Each power terminal of a battery box, 8,000 a year, needs a metal part that leads 200 A through the steel front panel inside an insulating nylon body. With zero at the panel's front face, the nylon ends 16.5 mm in front and 10 behind, and its boss is 23 across, or 21.2 in a groove for a rubber boot; the customer bolts an M8 cable lug to the front end at 10 N·m, and a copper bar is held against the rear end, 14 behind zero, by an M8 bolt that goes in up to 14 deep. Customers pull on their cables, and the part must neither turn nor slide in the nylon.

Current, thread and grip all call for a round metal part, so I turn it from C360 brass, which cuts cleanly, and tin it for the contacts. The nylon is then moulded round it.

It is 18 mm across, which leaves 1.6 mm of nylon under the boot groove. It runs from 14 mm behind the panel's face to 18 mm in front. Both ends stand proud of the nylon, by 4 and 1.5 mm, so lug and bar press on metal and never on plastic.

The M8 thread goes right through. Of its 32 mm the rear bolt takes up to 14, and 18 remain for the customer's bolt.

A waist, 16 mm across and 3 mm long, fills with nylon and stops the core from sliding. A knurl, added on the lathe, is to stop it from turning: 10 N·m at 9 mm radius is 1.1 kN, and whether the nylon holds that is to be tested.

The waist is the smallest section, 151 mm². At 200 A it carries 1.3 A/mm².

The model, in CadQuery:

```python
"""Terminal core. Tapped M8 for a lug M8; waist and knurl key it in its body."""

import cadquery as cq

CORE_D, CORE_OUT, CORE_IN, CORE_CHAMFER, CORE_WAIST = 18, 18, 14, 0.5, (16, 1, 4)  # waist: diameter, from, to

waist, start, end = CORE_WAIST
groove = cq.Workplane("XY", origin=(0, 0, start)).circle(CORE_D).circle(waist / 2).extrude(end - start)
core = (
    cq.Workplane("XY", origin=(0, 0, -CORE_IN))
    .circle(CORE_D / 2)
    .extrude(CORE_IN + CORE_OUT)
    .edges("%CIRCLE")
    .chamfer(CORE_CHAMFER)
    .cut(groove)
    .faces(">Z")
    .workplane(origin=(0, 0, 0))
    .hole(8)
)

result = core
```
